Dross scraped off a solder bath falls over a lip into a loose bin, one on each side of the pot. The lip is 270 mm long. Its edge is 107 mm above the table and 8.5 mm out from the pot's casing. On the tighter side the next station stands 51 mm from the casing. The bin rests on the table, is slid out from under the lip for emptying, and takes a bow handle on one end, its feet 56 mm apart one above the other. Design the floor and ends; the two long sides are flat 1.5 mm plates, cut to suit. The crumbs arrive at up to 500 °C, 3 kg at most. 60 a year.

Paint would burn off and bare steel would rust, so the bin is 1.5 mm stainless 304. Floor and ends are one strip, laser-cut and folded up at both ends; the side plates are then welded along its edges. Folding all four walls of so narrow and deep a box would leave little room for the bending tool.

- Height 96 mm: 11 mm under the lip, so the bin slides out from under it without tipping.
- Strip width 39 mm, 42 mm with both sides on. In the 51 mm space that leaves 9 mm to share. Set 3 mm from the casing, the lip reaches 4 mm past the inner wall.
- Length 350 mm: 40 mm beyond the lip at each end, to catch what scatters.

The ends are flat over nearly their full height, so the handle's two feet fit on either one.

The part in CadQuery (millimetres):

```python
"""Dross bin."""

import cadquery as cq

SHEET = 1.5
DROSS_BIN = (42, 350, 96)


def block(length, width, z0, z1, radius):
    """A block centred on the z axis, its bottom edges along x rounded."""
    return (
        cq.Workplane("XY", origin=(0, 0, z0))
        .box(length, width, z1 - z0, centered=(True, True, False))
        .edges("|X and <Z")
        .fillet(radius)
    )


def hull(size, t):
    """The floor and ends of a welded box."""
    length = size[0] - 2 * t
    outside = block(length, size[1], 0, size[2], 2 * t)
    inside = block(length, size[1] - 2 * t, t, size[2], t)
    return outside.cut(inside)


result = hull(DROSS_BIN, SHEET)
```
